Helium at 22 bar, about 7 g/s, has to get from a hose coupling to the valve on the far side of a cold head. The two connections face at right angles, and their axes cross at a point that serves as the datum. Along one axis, the valve's inlet block has its face at 33 mm, with a 12.2 mm bore that the pipe should enter by 15 mm; a 6 mm thick flange is brazed on against that face. Along the other, a coupling adapter begins at 278.5 mm with a 12.1 mm socket, 10 mm deep, also brazed. Near that end the pipe lies on a flat surface 6 mm from its axis. 300 pipes a year, clean inside.

Both sockets suit a 12 mm tube, and the flat 6 mm from the axis then supports it directly. I take 304 tube with a 1 mm wall. Hoop stress at 22 bar is 2.2 × 5.5 / 1 = 12 MPa, so the wall is there for bending and brazing. The 10 mm bore passes 7 g/s at about 25 m/s, which costs little pressure.

One bend joins the two legs. Its radius is 24 mm, two diameters. The short side has only 27 mm between the crossing point and the flange, so this leaves 3 mm straight before the flange, while a bend of three diameters would not fit.

The legs measure 48 mm and 288.5 mm from the crossing point. That fills the adapter's socket and reaches 15 mm into the inlet block. The ends are cut square and stay straight where they are brazed.

The part in CadQuery (millimetres):

```python
"""Supply pipe."""

import cadquery as cq

block_w = 108
side = block_w / 2
cover_t = 24
inlet_t = 20
inlet_front = 30
pipe_d, pipe_wall, pipe_bend = 12, 1, 24
pipe_in = 15
pipe_x = -side - cover_t - inlet_t / 2
end_flat = 57
pipe_y = -end_flat - pipe_d / 2
supply_x = 203
adapter_l = 12.5
adapter_socket = 10

leg, run = -pipe_y - inlet_front + pipe_in, supply_x - adapter_l + adapter_socket - pipe_x
path = (
    cq.Workplane("XY")
    .moveTo(0, leg)
    .lineTo(0, pipe_bend)
    .tangentArcPoint((pipe_bend, 0), relative=False)
    .lineTo(run, 0)
)

result = (
    cq.Workplane("XZ", origin=(0, leg, 0))
    .circle(pipe_d / 2)
    .circle(pipe_d / 2 - pipe_wall)
    .sweep(path)
)
```
